A geared motor on a mower's wheel arm drives the axle by a chain of 34 links at 9.525 mm pitch, and this part holds the motor to the arm so that the chain can be tightened as it wears by up to 3%. From the motor's centre, the motor offers a 32 mm spigot 3 mm high, four M5 threads on a 50 mm circle at 45° to the chain line, and a body 90 mm across, necked to 62 mm for the first 10 mm behind its face. The arm's face is flat, with M6 threads at ±55 mm along the chain line. Chain pull peaks at 1.4 kN together with 32 N m of torque. Make 200 a year, for wet and dirty use; the arm side must stay free of anything that stands proud.

Chain wear sets the travel: 3% of 324 mm is about 10 mm of chain, and moving the motor 5 mm takes up 10 mm. The plate therefore has two slots, 6.6 mm wide, that let it slide 5 mm each way on the M6 screws.

It is cut from 5 mm 6061-T6 as a 66 mm disc with two 24 mm wide ears. The screws at 55 mm stand outside the motor's 45 mm radius, so a driver reaches them past the body. At the end of the travel one of them is 50 mm from the motor's centre: a 4 mm key still passes, and the screw's head and washer, 5 mm high together, lie in the body's 10 mm neck.

The spigot sits in a 32.3 mm hole and ends below the far face. The four M5 screws are countersunk 3 mm deep on the arm side, which leaves that face flat.

Friction holds the setting. At peak each clamp screw takes 700 N of pull and, square to it, 32/0.11 = 290 N from torque, together about 760 N. An M6 screw tightened to 8 kN holds 1.2 kN at friction 0.15. Each needs a 12 mm washer, which bears on 38 mm² beside the slot at 210 MPa; a bare 10.5 mm head would press with 360 MPa on an alloy that yields at about 275 MPa.

The part in build123d (millimetres):

```python
"""Motor plate."""

import math
from build123d import *

CLEAR = {3: 3.2, 4: 4.5, 5: 5.5, 6: 6.6, 8: 9, 10: 11}  # clearance holes
MOTOR_BOSS = 32
MOTOR_PCD = 50
MOTOR_PLATE_R, MOTOR_PLATE_T, MOTOR_EAR_W, MOTOR_CLAMP_X, TENSION = 33, 5, 24, 55, 5  # the plate slides 5 each way on the arm, with the motor, which takes up 3% of chain wear
BOTH = (1, -1)


def polar(r, degrees):
    return r * math.cos(math.radians(degrees)), r * math.sin(math.radians(degrees))


def circle_of(pcd, count, start=0):
    return [polar(pcd / 2, start + 360 * k / count) for k in range(count)]


MOTOR_SCREWS, MOTOR_CLAMPS = circle_of(MOTOR_PCD, 4, 45), [(s * MOTOR_CLAMP_X, 0) for s in BOTH]
SINK_D = 11.4  # for ISO 10642 M5

with BuildPart() as part:
    with BuildSketch() as outline:
        Circle(MOTOR_PLATE_R)
        SlotCenterToCenter(2 * (MOTOR_CLAMP_X + TENSION), MOTOR_EAR_W)
        fillet([v for v in outline.vertices() if abs(v.X) < MOTOR_PLATE_R], 10)
        Circle((MOTOR_BOSS + 0.3) / 2, mode=Mode.SUBTRACT)
        with Locations(*MOTOR_CLAMPS):
            SlotCenterToCenter(2 * TENSION, CLEAR[6], mode=Mode.SUBTRACT)
    extrude(amount=MOTOR_PLATE_T)
    with Locations(*[(x, y, MOTOR_PLATE_T) for x, y in MOTOR_SCREWS]):
        CounterSinkHole(CLEAR[5] / 2, SINK_D / 2, counter_sink_angle=90)

result = part.part
```
